- A removable cover over the battery hatch in the flat roof of an outdoor robot. It must keep out rain and spray, and come off with one hand tool.
- Datum: the roof's outer face (z), and the middle of the screw pattern (x, y).
- Six posts, 16 mm across, M6, tops at z 12.5, at x ±173 and y −281, 0 and 281.
- Hatch: 200 × 520 mm, its centre at x −57.
- Battery handles stand up through it to z 6.3.
- Foam gasket on the roof: 387 × 605 mm outside, 7 mm wide, 4 mm thick.
- M6 screws with 11 mm bonded seals.
- No payload rests here, but hands will lean on it.
- One per robot, 100 robots a year.

Posts set the height and the gasket sets the outline, so the lid is a shallow tray upside down: 1.5 mm DC01, laser-cut, with four edges folded down about 44° and the corners welded before painting.

The top measures 366 × 584 mm and rests on the posts at z 12.5, 6 mm above the battery's handles. The sloping edges reach 389 × 607 mm. Their lower inner corner presses about 2 mm into the gasket's outer rim. The posts stop the screws from crushing it further, so the squeeze doesn't depend on the user's hand.

Six 6.6 mm holes lie on the posts' pattern. They are 10 to 11 mm in from the folds, so the bonded seals land on flat sheet. The folded edges stiffen the long sides between screws.

The model, in build123d:

```python
"""Lid. x and y start at the middle of the screw pattern, and z, upward, at the top's outer face, 14 mm above the roof.
LID_X and LID_SCREWS count x from midway between the robot's axles."""

import math
from build123d import *

SEAM = 0.1  # gap at a weld
CLEAR = {3: 3.4, 4: 4.5, 5: 5.5, 6: 6.6, 8: 9}
SKIN, BEND_R = 1.5, 1.5
LID_X = -213
LID_L = 366
LID_W = 584
LID_SLOPE = 11.5
LID_DROP = 11
LID_SCREWS = [(LID_X + x, y) for x in (-173, 173) for y in (-281, 0, 281)]


def tan(angle):
    return math.tan(math.radians(angle))


def trimmed(points, origin, way):
    """What is left of a facet on the side of a plane that way points to."""
    kept = []
    for a, b in zip(points, points[1:] + points[:1]):
        da, db = (a - origin).dot(way), (b - origin).dot(way)
        kept += [a] * (da > -1e-6) + ([a + (b - a) * (da / (da - db))] if min(da, db) < -1e-6 and max(da, db) > 1e-6 else [])
    return kept


def folded(facets, outward, t=SKIN, r=BEND_R, butts=()):
    """Sheet folded to facets, given by the sharp corners of their outer faces; the first one faces outward.
    A facet bends from the first earlier one that shares an edge with it; other shared edges are mitred seams, which are welded shut and drawn open; simplified
    butts: (facet number, point, way) cuts that facet back until it clears a neighbouring panel."""
    facets = [[Vector(p) for p in facet] for facet in facets]
    edges = lambda f: list(zip(f, f[1:] + f[:1]))
    normal = lambda f: sum((a.cross(b) for a, b in edges(f)), Vector()).normalized()
    if normal(facets[0]).dot(Vector(outward)) < 0:
        facets[0].reverse()
    shared = []
    for j in range(1, len(facets)):
        meets = [(i, a, b, a == c) for i in range(j) for a, b in edges(facets[i]) for c, d in edges(facets[j]) if (a, b) in ((c, d), (d, c))]
        if meets[0][3]:
            facets[j].reverse()
        shared += [(i, j, a, (b - a).normalized(), k == 0) for k, (i, a, b, _) in enumerate(meets)]
    normals, bends = [normal(f) for f in facets], []
    for i, j, at, along, bent in shared:
        angle, convex = normals[i].get_angle(normals[j]), normals[i].cross(normals[j]).dot(along) > 0
        back = (r + t * convex) * tan(angle / 2) if bent else t * tan(angle / 2) + 2 * SEAM
        into = [normals[i].cross(along), along.cross(normals[j])]
        for k, way in zip((i, j), into):
            facets[k] = trimmed(facets[k], at + way * back, way)
        bends += [(i, j, [at + way * back for way in into], into, along, angle, convex)] * bent
    for k, at, way in butts:
        way = Vector(way).normalized()
        facets[k] = trimmed(facets[k], Vector(at) + way * (SEAM + max(t * normals[k].dot(way), 0)), way)
    with BuildPart() as sheet:
        for facet, n in zip(facets, normals):
            extrude(Face(Wire.make_polygon(facet)), amount=t, dir=-n)
        for i, j, lines, into, along, angle, convex in bends:
            spans = [[(p - line).dot(along) for p in facets[k] if abs((p - line).dot(way)) < 1e-5] for k, line, way in zip((i, j), lines, into)]
            a, b = (lines[0] + along * s for s in (max(map(min, spans)), min(map(max, spans))))
            n = normals[i]
            axis = Axis(a - n * (r + t), along) if convex else Axis(a + n * r, -along)
            revolve(Face(Wire.make_polygon([a, b, b - n * t, a - n * t])), axis, angle)
    return sheet.part


ring = lambda out, drop: [(a * (LID_L / 2 + out), b * (LID_W / 2 + out), -drop) for a, b in ((-1, -1), (1, -1), (1, 1), (-1, 1))]
top, foot = ring(0, 0), ring(LID_SLOPE, LID_DROP)
with BuildPart() as lid:
    add(folded([top, *[[top[k - 1], top[k], foot[k], foot[k - 1]] for k in range(4)]], (0, 0, 1)))
    with Locations(*[(x - LID_X, y) for x, y in LID_SCREWS]):
        Hole(CLEAR[6] / 2)

result = lid.part
```
